A crane hook needs something to take hold of on a welding carriage's handle.

In the middle of the handle is a mild steel sleeve, 22 mm across and 76 mm long. Its top has two shallow seats, 38 mm apart along the handle and equally far from the middle, with their floors 9 mm above the sleeve's axis. They are cut to suit your part. A quick link of 5.5 mm rod, 56 x 28 mm overall, hangs in the eye permanently and must swing freely.

The worst lift is 400 N straight up, applied at the middle. The carriage lives outdoors and in damp hull blocks, and the sleeve is blackened with this part attached. One goes on each carriage, 200 a year.

Rod bent to a U gives an eye with two feet and no joint at the top, where the load hangs. The feet are 38 mm apart, so the crown is a half circle of 19 mm radius, and the link settles in its middle. Straight legs of 18 mm lift the crown clear of the sleeve and leave an opening about 32 mm high for the link.

The crown is the weak section. Taken as part of a ring, it sees 0.318 x 400 x 19 = 2,420 N mm. A 6 mm rod has a section modulus of 21.2 mm³, which gives 114 MPa, against about 205 MPa of yield for 304. A 5 mm rod would reach 197 MPa.

Stainless steel needs no coat, so the link can rub it without starting rust. It welds to the mild steel sleeve with a suitable filler.

The model, in FreeCAD:

```python
"""Lifting eye. X runs along the handle, Z up; the origin is midway between the feet, on the floors of their seats, 9 mm above the sleeve's axis."""

import math
import FreeCAD as App
import Part
from FreeCAD import Vector

LEG_BAR = 221
LEG_LEAN = 8
LEG_FOOT = (-9, 85)
BAR_Z = LEG_FOOT[1] + LEG_BAR * math.cos(math.radians(LEG_LEAN))
BAR_D = 22
EYE_ROD, EYE_R, EYE_TOP, EYE_SUNK = 6, 19, BAR_Z + 49, 2
EYE_FOOT_Z = BAR_Z + BAR_D / 2 - EYE_SUNK
EYE_LEG = EYE_TOP - EYE_ROD / 2 - EYE_R - EYE_FOOT_Z

legs = [Part.makeCylinder(EYE_ROD / 2, EYE_LEG, Vector(x, 0, 0)) for x in (-EYE_R, EYE_R)]
section = Part.Face(Part.Wire(Part.makeCircle(EYE_ROD / 2, Vector(-EYE_R, 0, EYE_LEG))))
bow = section.revolve(Vector(0, 0, EYE_LEG), Vector(0, 1, 0), 180)
eye = bow.multiFuse(legs).removeSplitter()

result = eye
Part.show(result)
```
